Design the single-acting ram of a foot-pumped stacker. Oil pushes it up, and the load returns it. Heights count from the floor of its cylinder, on which the ram rests when down.

- Stroke: 707.5 mm.
- Gland: from 741.5 to 781.5 mm, with a 28 mm guide bore, a lip seal and a wiper for a 28 mm rod.
- Head: with the ram down, its lower face is at 818.5 mm. It is a block 24 mm high with a 16 mm bore, held by an M6 bolt across its mid-height. The load acts on a pin 76 mm above its lower face.
- Stop ring: 32 mm long, threaded M16 x 1.5, top face at 34 mm with the ram down. A 4 mm cross pin locks it, 19 mm below that face. It meets the gland at full stroke.
- Force: 11.3 kN in lifting, 12.9 kN at the relief setting.
- Indoor workshop dust; 2,000 a year.

The ram is a slender column and a sealing surface at once. At full stroke the load's pin stands 820 mm above the gland with nothing to hold it sideways. A solid 28 mm steel rod then buckles at about 23 kN, twice the lifting force, so I don't bore it out.

It is C45, turned, ground to 27.92 mm and hard chromed to 27.95. The chrome resists wear from seal and dust.

The tail, threaded M16 x 1.5, is 34 mm long, 2 mm longer than the ring, so the ram rests on its own end. A relief groove, 13.5 mm across, lets the ring seat against the shoulder. If the pump pushes on at full stroke, that groove sees at most 12,900 / 143 mm² = 90 MPa.

The top has a 15.9 mm spigot, 23 mm long, so the head sits on the shoulder and not on the spigot's end. A 6.6 mm cross hole takes the bolt. The shoulder's edge is chamfered over 4 mm, to enter the seals without cutting them.

The part in CadQuery (millimetres):

```python
"""Ram."""

import cadquery as cq

SHEET = 5
PLAY = 0.05  # comes off every shaft that runs or slips in
PLATING = 0.015  # hard chrome on ram and plunger, which are ground smaller by it
CLEAR = {6: 6.6, 8: 9, 10: 11, 12: 12.5}  # holes for bolts
RUN_OUT = 3  # length of a thread's relief, and of the core hole beyond a tap
LEG_H = 40
LEG_Z = 45
LEG_TOP = LEG_Z + LEG_H / 2
FORK_LOW = 85
FORK_Z = 668
SPROCKET_Z = 1279
HEAD_LOW = -76
SOCKET_H = 24
BLOCK_H = 40
BLOCK_Z = LEG_TOP + SHEET + BLOCK_H  # its top
WELL_SUNK = 17
FLOOR_Z = BLOCK_Z - WELL_SUNK
RAM_UP = (FORK_Z - FORK_LOW) / 2
RAM_D, RAM_SPIGOT, RAM_THREAD, RAM_TAIL = 28, 16, 16, 34
RAM_GROUND = RAM_D - PLAY - 2 * PLATING
RAM_L = SPROCKET_Z + HEAD_LOW - RAM_UP - FLOOR_Z  # to its shoulder
RING_H = 32
RING_PIN = (4, 30)
RING_PIN_Z = RAM_TAIL - RING_H / 2 - 3
RAM_RELIEF = (RAM_THREAD - 2.5, RAM_TAIL - RUN_OUT, RAM_TAIL)


def turn(*outline):
    """Revolves a half section, given as (diameter, height), about z."""
    points = [(d / 2, z) for d, z in outline]
    return cq.Workplane("XZ").polyline(points).close().revolve(360, (0, 0, 0), (0, 1, 0))


def through(d, z):
    return cq.Workplane("XZ", origin=(0, 0, z)).circle(d / 2).extrude(100, both=True)


d, spigot, top = RAM_GROUND, RAM_SPIGOT - 2 * PLAY, RAM_L + SOCKET_H - 1
root, start, end = RAM_RELIEF
ram = (
    turn(
        (0, 0),
        (RAM_THREAD - 3, 0),
        (RAM_THREAD, 1.5),
        (RAM_THREAD, start),
        (root, start),
        (root, end),
        (d, RAM_TAIL),
        (d, RAM_L - 4),
        (d - 3, RAM_L),
        (spigot, RAM_L),
        (spigot, top - 1),
        (spigot - 2, top),
        (0, top),
    )
    .cut(through(CLEAR[6], RAM_L + SOCKET_H / 2))
    .cut(through(RING_PIN[0], RING_PIN_Z))
)

result = ram
```
